Design the long wall of a sealed crawler body, which carries two wheel drives. Datum: inner face, midway between the axles, at axle height.

- Axles at x = ±135. Outside each sits a bearing housing with a 34 mm spigot, 4 mm long. The wall must trap its 28 mm bearing rings with 0.2 mm end float, and pass a turning hub end 22 mm across.
- Inside each sits a gearbox. Four M3 screws on 31 × 26 mm run from housing to gearbox. The shaft reach allows 10 mm of wall.
- Floor at y = -19: M3 screws at x = ±36 and ±108 and a 3 mm dowel at x = 0, all 5 mm outward. Lid at y = 20.
- End walls cover the ends from x = ±163; M3 screws at x = ±160, y = ±12.
- Lid rail, 12 mm high, centred at y = 14: M3 screws at x = 0 and ±93, 3 mm dowels at ±31.
- Foam along floor and lid: 2.5 mm wide, 2 mm fitted.

Each wheel puts 400 N on the wall over a weld and about 950 N in a snatch, 47.5 mm outward, and 5.4 N m. Dust and splashes; 80 a year.

The bearing seats and gearbox holes must line up, so both are milled in one set-up from 6061-T6, then black anodised.

Thickness is 8 mm. The 34 mm seat is 4.2 mm deep, which gives a 4 mm spigot its 0.2 mm of bearing float, and leaves 3.8 mm behind it. A 25 mm hole passes the hub end and keeps a shoulder 1.5 mm wide under the 28 mm rings.

Rebates 2 × 2.5 mm along both long inner edges hold the foam, so the metal outside them takes the floor and lid. Screws that enter the box get O-ring seats 0.8 mm deep on the inner face. The rail's screw heads sink 3 mm into the outer face.

Between the drives a 216 × 18 mm pocket leaves a 2.5 mm skin and saves about 58 g. It starts 9 mm above the lower edge, clear of the blind floor threads, and stops at the rail's lower edge.

The part in CadQuery (millimetres):

```python
"""Side wall. Mounts the gearmotors inside and the bearing housings outside. The inner face is z = 0, the axles lie on y = 0."""

import cadquery as cq

PITCH = {3: 0.5, 4: 0.7, 6: 1.0, 12: 1.0, 16: 1.5}
CLEARANCE = {3: 3.4, 4: 4.5}
TAP_LEAD, RUN_OUT = 2.5, 2  # pitches: the tap's lead beyond the full thread, and the drilled hole beyond that
LEAD_IN = 0.4
DOWEL_L = 8
DOWEL_DRILL = 2.8
DOWEL_TIGHT = 2.98
DOWEL_FREE = 3.05
SEAL_W = 2.5
SEAL_FITTED = 2
RING_SEAT = 0.8
RING_ROOM = 2.4
SMALL_RING = 4
BODY_L = 330
BODY_H = 44
AXLE_Z, WHEELBASE = 35, 270
LID_T = 2
FLOOR_T, SIDE_T, END_T = 3, 8, 10
END_LIP = 2  # the end walls cover the ends of the sides and the floor
AXLE_X = WHEELBASE / 2
BOTTOM_Z, TOP_Z = AXLE_Z - BODY_H / 2, AXLE_Z + BODY_H / 2
FLOOR_Z, LID_Z = BOTTOM_Z + FLOOR_T, TOP_Z - LID_T
WALL_H = LID_Z - FLOOR_Z
WALL_FOOT, WALL_MID = FLOOR_Z - AXLE_Z, FLOOR_Z + WALL_H / 2 - AXLE_Z  # from the axles' height
INNER_X = BODY_L / 2 - END_T
SIDE_L = BODY_L - 2 * END_LIP
SCREW_INSET = 5  # from a wall's inner face to the screws in its edge, which lie outside the seal
CORNER_SCREW_RISE = 12  # above and below the axle
SIDE_SCREWS_X = (-108, -36, 36, 108)  # under the floor
FLOOR_THREAD = 5.5
HEAD_RECESS_D = 6
DOWEL_PROUD = 2.5
DOWEL_SEAT = DOWEL_L - DOWEL_PROUD
WALL_SKIN, WALL_POCKET_R, WALL_POCKET_FOOT = 2.5, 4.5, WALL_FOOT + 9
SIDE_POCKET = (216, 18)
RAIL_H = 12
RAIL_DOWELS_X = (-31, 31)
RAIL_SCREWS_X, RAIL_HEAD_RECESS = (-93, 0, 93), 3
RAIL_SCREW_RISE = LID_Z - RAIL_H / 2 - AXLE_Z
GEARBOX_SCREWS = (31, 26)
SHOULDER_D = 25
SPIGOT_D = 34
SPIGOT_SEAT = 4.2

INNER = cq.Workplane("XY")
OUTER = cq.Workplane("XY", origin=(0, 0, SIDE_T))
FOOT = cq.Workplane("ZX", origin=(0, WALL_FOOT, SCREW_INSET))  # its normal points into the wall


def grid(span):
    """The four corners of a rectangle about the origin."""
    return [(i * span[0] / 2, j * span[1] / 2) for i in (-1, 1) for j in (-1, 1)]


def drilled(body, face, points, d, depth):
    """Blind holes along the normal of the face's workplane."""
    return body.copyWorkplane(face).pushPoints(points).circle(d / 2).cutBlind(depth)


def tapped(body, face, points, d, depth):
    """Blind holes with that depth of full thread, then the tap's lead and the drilled run-out."""
    body = drilled(body, face, points, d, depth + TAP_LEAD * PITCH[d])
    return drilled(body, face, points, d - PITCH[d], depth + (TAP_LEAD + RUN_OUT) * PITCH[d])


def reamed(body, face, points, d, depth):
    """Blind holes for dowels."""
    body = drilled(body, face, points, d, depth)
    return drilled(body, face, points, DOWEL_DRILL, depth + 1)


def wall_pockets(size, centres, wall_t):
    """Pockets in a wall's inner face."""
    return (
        cq.Workplane("XY")
        .pushPoints(centres)
        .rect(*size)
        .extrude(wall_t - WALL_SKIN)
        .edges("|Z")
        .fillet(WALL_POCKET_R)
    )


SIDE_POCKETS = [(0, WALL_POCKET_FOOT + SIDE_POCKET[1] / 2)]
AXLES = [(-AXLE_X, 0), (AXLE_X, 0)]
DRIVE_HOLES = [(x + u, v) for x, _ in AXLES for u, v in grid(GEARBOX_SCREWS)]
CORNER_SCREWS = grid((2 * (INNER_X + SCREW_INSET), 2 * CORNER_SCREW_RISE))
RAIL_SCREWS = [(x, RAIL_SCREW_RISE) for x in RAIL_SCREWS_X]
RAIL_DOWELS = [(x, RAIL_SCREW_RISE) for x in RAIL_DOWELS_X]

wall = (
    cq.Workplane("XY", origin=(0, WALL_MID, 0))
    .box(SIDE_L, WALL_H, SIDE_T, centered=(True, True, False))
    .rarray(1, WALL_H - SEAL_FITTED, 1, 2)
    .rect(SIDE_L, SEAL_FITTED)
    .cutBlind(SEAL_W)
    .cut(wall_pockets(SIDE_POCKET, SIDE_POCKETS, SIDE_T))
)

# bearing housing seats, with a lead-in
wall = (
    drilled(wall, OUTER, AXLES, SPIGOT_D, -SPIGOT_SEAT)
    .faces(">Z")
    .edges("%CIRCLE")
    .chamfer(LEAD_IN)
)

wall = (
    wall.copyWorkplane(OUTER)
    .pushPoints(AXLES)
    .hole(SHOULDER_D)
    .copyWorkplane(OUTER)
    .pushPoints(DRIVE_HOLES + CORNER_SCREWS)
    .hole(CLEARANCE[3])
    .copyWorkplane(OUTER)
    .pushPoints(RAIL_SCREWS)
    .cboreHole(CLEARANCE[3], HEAD_RECESS_D, RAIL_HEAD_RECESS)
)

# flat seats for O-rings round the screws
wall = drilled(wall, INNER, DRIVE_HOLES + RAIL_SCREWS, SMALL_RING + RING_ROOM, RING_SEAT)

wall = reamed(wall, INNER, RAIL_DOWELS, DOWEL_FREE, DOWEL_PROUD + 1)
wall = tapped(wall, FOOT, [(0, x) for x in SIDE_SCREWS_X], 3, FLOOR_THREAD)
wall = reamed(wall, FOOT, [(0, 0)], DOWEL_TIGHT, DOWEL_SEAT)

result = wall
```
